A small air gripper closes each jaw with a piston that slides 2.5 mm in an anodised 8 mm bore and pushes on the flat tail of a swinging finger. From the bore's flat floor, where the piston rests when the jaw is open, the tail's face then crosses the axis about 6.2 mm out; it tilts from 6° one way to 6° the other over the stroke. The bore's wall is whole for 5.9 mm and ends at 7.2 mm, air enters through a 1.5 mm hole in the floor, 2.5 mm off the axis, and a 5 × 8 × 2 mm lip seal faces it. Air at 8 bar gives 40 N, a knock on the jaw can press the piston onto the floor with 113 N, and 3,000 pistons are needed a year.

Acetal slides well on anodised aluminium and turns cleanly from rod, so nose, lands and seal groove come from one chucking and stay concentric.

At 7.9 mm diameter the piston has 0.1 mm clearance. Its two lands span 4.1 mm and end 4.5 mm from the back, so after 2.5 mm of travel they are still inside the 7.2 mm of bore. The groove lies near the back, which keeps the seal's lips about 2 mm short of the broken wall at full stroke.

The tail tilts 6° either way, so the nose is a crown of 4 mm radius. Contact wanders only 4 × sin 6° = 0.42 mm off the axis, and the thrust passes between the lands and doesn't cock the piston. A 12° cone falls away around the crown, clear of the tail.

A boss 3 mm across and 0.2 mm high keeps the back off the floor, so air reaches the whole area. It misses the feed hole and carries the knock at 113 / 7.1 = 16 MPa. The crown may dent slightly.

CAD program (build123d, mm):

```python
"""Piston."""

from math import cos, radians, sin, tan
from build123d import *

BORE_D = 8
PISTON_D = BORE_D - 0.1
PISTON_LEN, PISTON_CHAMFER = 6.2, 0.2  # its lands span 4.1, and stay in the bore over the whole stroke
NOSE_SLOPE, NOSE_BLEND = 12, 1.2
CROWN = 4  # centred between the lands, so that the tail's thrust doesn't cock the piston
BUMPER_D, BUMPER_LEN = 3, 0.2  # lets air behind the piston
GROOVE_D, GROOVE_AT, GROOVE_W = 5, 1, 2.2  # for a 5 x 8 x 2 pneumatic lip seal


def piston_profile():
    """Half section of the piston: x is the radius, y runs from the back to the nose."""
    rim, slope = PISTON_D / 2, radians(NOSE_SLOPE)
    crown_r, crown_z = CROWN * sin(slope), PISTON_LEN - CROWN * (1 - cos(slope))
    with BuildSketch(mode=Mode.PRIVATE) as profile:
        with BuildLine():
            Polyline((0, PISTON_LEN), (0, BUMPER_LEN), (rim, BUMPER_LEN), (rim, crown_z - (rim - crown_r) * tan(slope)), (crown_r, crown_z))
            RadiusArc((0, PISTON_LEN), (crown_r, crown_z), CROWN)
        make_face()
        fillet(profile.vertices().group_by(Axis.X)[-1].sort_by(Axis.Y)[-1], NOSE_BLEND)
        chamfer(profile.vertices().group_by(Axis.X)[-1].sort_by(Axis.Y)[0], PISTON_CHAMFER)
        Rectangle(BUMPER_D / 2, BUMPER_LEN, align=Align.MIN)
        with Locations((GROOVE_D / 2, GROOVE_AT)):
            Rectangle(PISTON_D, GROOVE_W, align=Align.MIN, mode=Mode.SUBTRACT)
    return profile.sketch


profile = piston_profile()
with BuildPart() as piston:
    revolve(Plane.XZ * profile.face(), axis=Axis.Z)

result = piston.part
```
